We need the upper plate of a six-rotor drone's centre section. It closes six arm clevises from above and carries the electronics deck.

Taken from the craft's axis, the clevises stand at 30° and every 60° on. Each is 35 mm wide, runs from radius 120 to 166.5, and takes M3 screws at radii 125 and 147, 13 mm either side. Four spacers take M3 at radius 119, at 60, 120, 240 and 300°. The deck stands on six M3 spacers at radius 84, in line with the arms. An aerial mast rises through the plate at radius 66, 300°.

The power board and its arm plugs lie below, out to radius 55, and must be reachable with the deck off. Dealers want some spare M3 holes near the rim. An arm under full load pushes inward with 0.8 kN. Keep it light; 200 a year.

The load lies in the plane of the plate and the middle has to be open, so a ring does the job. I rout it from 2 mm 7075-T6 sheet.

The ring runs from radius 97 to 133. Six tabs reach in to radius 75 to carry the deck screws at 84; they widen from 20 mm at the tip towards the ring, with 4 mm corners. Between them the board, the plugs and the mast have free passage.

Six lugs run out to radius 167 and are 35 mm wide at the tip, so they cover the clevises to their front faces. Their roots blend into the disc with 18 mm radii.

For accessories there are three groups of three 3.2 mm holes, at 60, 180 and 300°. Two groups share a spacer's screw, which saves two holes. Outline and opening have 0.3 mm chamfers, because leads and fingers pass over them.

The model, in CadQuery:

```python
"""Top plate."""

from math import cos, hypot, radians, sin
import cadquery as cq

ARMS = 6
FIRST_ARM = 90
ARM_ANGLES = [FIRST_ARM + 360 / ARMS * k for k in range(ARMS)]
CLEAR = {2.5: 2.7, 3: 3.2, 4: 4.3}  # clearance holes
EDGE_BREAK = 0.3
PLATE_R = 133
LUG_BLEND = 18
LUG_CORNER = 3
TOP_T = 2
TOP_LUG_R, TOP_LUG_W, LUG_ROOT_R, LUG_ROOT_W = 167, 35, 120, 46
OPENING_R, TAB_R, TAB_TIP_W, TAB_ROOT_W, TAB_BLEND = 97, 75, 20, 40, 4
SPACER_R, SPACER_ANGLES = 119, (60, 120, 240, 300)
SPARE_R, SPARE_PITCH, SPARE_ANGLES = 108, 17, (60, 180, 300)  # groups of three holes for accessories
DECK_SCREW_R = 84
PIVOT_R = 158
CLEVIS_SCREWS = [(x, y) for x in (-33, -11) for y in (-13, 13)]


def polar(r, angle, side=0):
    a = radians(angle)
    return r * cos(a) - side * sin(a), r * sin(a) + side * cos(a)


def corners(body, test):
    return body.edges("|Z").filter(lambda e: test(e.Center().x, e.Center().y))


LUG_HOLES = [polar(PIVOT_R + x, a, y) for a in ARM_ANGLES for x, y in CLEVIS_SCREWS]
SPACER_HOLES = [polar(SPACER_R, a) for a in SPACER_ANGLES]
DECK_HOLES = [polar(DECK_SCREW_R, a) for a in ARM_ANGLES]
SPARE_HOLES = [polar(SPARE_R, a, s * SPARE_PITCH / 2) for a in SPARE_ANGLES for s in (-1, 1)] + [polar(SPACER_R, a) for a in SPARE_ANGLES if a not in SPACER_ANGLES]
TOP_HOLES = LUG_HOLES + SPACER_HOLES + DECK_HOLES + SPARE_HOLES


def trapezoid(angle, r1, w1, r2, w2):
    points = [polar(r1, angle, -w1 / 2), polar(r2, angle, -w2 / 2), polar(r2, angle, w2 / 2), polar(r1, angle, w1 / 2)]
    return cq.Workplane("XY").polyline(points).close().extrude(TOP_T)


def lugged_disc(lug_r, tip_w):
    disc = cq.Workplane("XY").circle(PLATE_R).extrude(TOP_T)
    for a in ARM_ANGLES:
        disc = disc.union(trapezoid(a, LUG_ROOT_R, LUG_ROOT_W, lug_r, tip_w))
    tips = hypot(lug_r, tip_w / 2)
    disc = corners(disc, lambda x, y: abs(hypot(x, y) - tips) < 0.01).fillet(LUG_CORNER)
    return corners(disc, lambda x, y: abs(hypot(x, y) - PLATE_R) < 0.01 and abs(y) > 1).fillet(LUG_BLEND)


def top_opening():
    opening = cq.Workplane("XY").circle(OPENING_R).extrude(TOP_T)
    # the tab's sides run on in line, past the edge of the opening
    end_r, end_w = 2 * OPENING_R - TAB_R, 2 * TAB_ROOT_W - TAB_TIP_W
    for a in ARM_ANGLES:
        opening = opening.cut(trapezoid(a, TAB_R, TAB_TIP_W, end_r, end_w))
    return corners(opening, lambda x, y: abs(y) > 1).fillet(TAB_BLEND)


plate = lugged_disc(TOP_LUG_R, TOP_LUG_W).cut(top_opening())
plate = plate.faces("|Z").edges().chamfer(EDGE_BREAK)
holes = cq.Workplane("XY").pushPoints(TOP_HOLES).circle(CLEAR[3] / 2).extrude(TOP_T)

result = plate.cut(holes)
```
